This rod links an air piston to the wedge that shuts a gripper's jaws. With the piston home, and the jaw frame's rear face as datum, the piston's seat for the rod lies 35 mm behind and has an M4 thread 6 mm long right through the crown; the wedge's seat lies 7.5 mm ahead, at the bottom of a socket 6 mm in diameter and 5 mm deep, with 7.2 mm of M4 thread beyond. Each thread's mouth, in the seat, is countersunk to 4.6 mm. Between the seats the rod passes a 6.8 mm hole and the inside of a spring, 10 mm in diameter. It pushes with up to 240 N, is jerked in tension when the piston meets its stop, and works in plain workshop air; 4,000 are made a year.

The two seats set the length between shoulders: 35 + 7.5 = 42.5 mm. The rod is 303 stainless, which threads well and needs no plating, turned and then ground to 5.95 mm. That slides into the 6 mm socket, so the socket takes the bending and not the thread.

Each end has an M4 stud 6 mm long. The push goes through the shoulders: 240 N on a ring of about 5.9 mm² is 41 MPa. Behind each thread a relief of 3 mm diameter and 1.2 mm length lets the shoulder seat fully. These reliefs are the weakest sections, at 7.1 mm². The jerk at the stop loads them, so that has to be tested.

A slot 1 mm wide and deep in the piston-end stud lets a screwdriver hold the rod from the air side while the wedge is screwed on. Both studs go in with threadlocker, so that the jerks don't work them loose and air doesn't leak along the thread through the crown.

The model, in FreeCAD:

```python
"""Block rod, along z. Its piston-end shoulder is on z = 0, which lies 35 mm behind the frame's rear face with the piston home;
+z runs ahead, toward the wedge.
"""

import FreeCAD as App
import Part
from FreeCAD import Vector
from math import cos, radians, sin, tan

EDGE = 0.3                      # broken edges and lead-ins
THREAD_LEAD = 0.5               # chamfer at the start of a male thread
M4 = 4
SLIP = 0.05                     # comes off a shaft that slides or locates
PIVOT_X, PIVOT_Y = 5.25, -47.5
TAIL_L = 17
TAIL_ANGLE = 13.5
ROLLER_D = 6.5
WEDGE_L = 31.5
WEDGE_ANGLE = 17
WEDGE_TIP = 0.6
WEDGE_SOCKET = 5
ROD_D = 6
ROD_THREAD = 6
ROD_RELIEF_D = 3
ROD_RELIEF_L = 1.2
ROD_SLOT_W = 1
ROD_SLOT_DEPTH = 1
BLOCK_STROKE = 15
PISTON_CROWN = 6
BORE_DEPTH = 41
ROLLER_AT = (TAIL_L * sin(radians(TAIL_ANGLE)), TAIL_L * cos(radians(TAIL_ANGLE)))
WEDGE_SIN, WEDGE_COS, WEDGE_TAN = (f(radians(WEDGE_ANGLE)) for f in (sin, cos, tan))
APEX_SHUT = PIVOT_Y + ROLLER_AT[1] - ((PIVOT_X + ROLLER_AT[0]) * WEDGE_COS - ROLLER_D / 2) / WEDGE_SIN
WEDGE_SHUT = round(APEX_SHUT + WEDGE_TIP / 2 / WEDGE_TAN + WEDGE_L, 1)
BLOCK_HOME = BORE_DEPTH
BLOCK_ROD_L = BLOCK_HOME - PISTON_CROWN - WEDGE_SHUT - BLOCK_STROKE + WEDGE_SOCKET


def half_section(*points):
    """A face through (radius, z) points, to be revolved about z."""
    corners = [Vector(r, 0, z) for r, z in points]
    return Part.Face(Part.makePolygon(corners + corners[:1]))


length = BLOCK_ROD_L

r = (ROD_D - SLIP) / 2
end = [(r, -EDGE), (r - EDGE, 0), (ROD_RELIEF_D / 2, 0), (ROD_RELIEF_D / 2, ROD_RELIEF_L), (M4 / 2, ROD_RELIEF_L),
       (M4 / 2, ROD_THREAD - THREAD_LEAD), (M4 / 2 - THREAD_LEAD, ROD_THREAD), (0, ROD_THREAD)]
profile = half_section(*[(x, -z) for x, z in reversed(end)], *[(x, length + z) for x, z in end])
part = profile.revolve(Vector(0, 0, 0), Vector(0, 0, 1), 360)
slot = Part.makeBox(ROD_D, ROD_SLOT_W, ROD_SLOT_DEPTH, Vector(-ROD_D / 2, -ROD_SLOT_W / 2, -ROD_THREAD))

result = part.cut(slot)
Part.show(result)
```
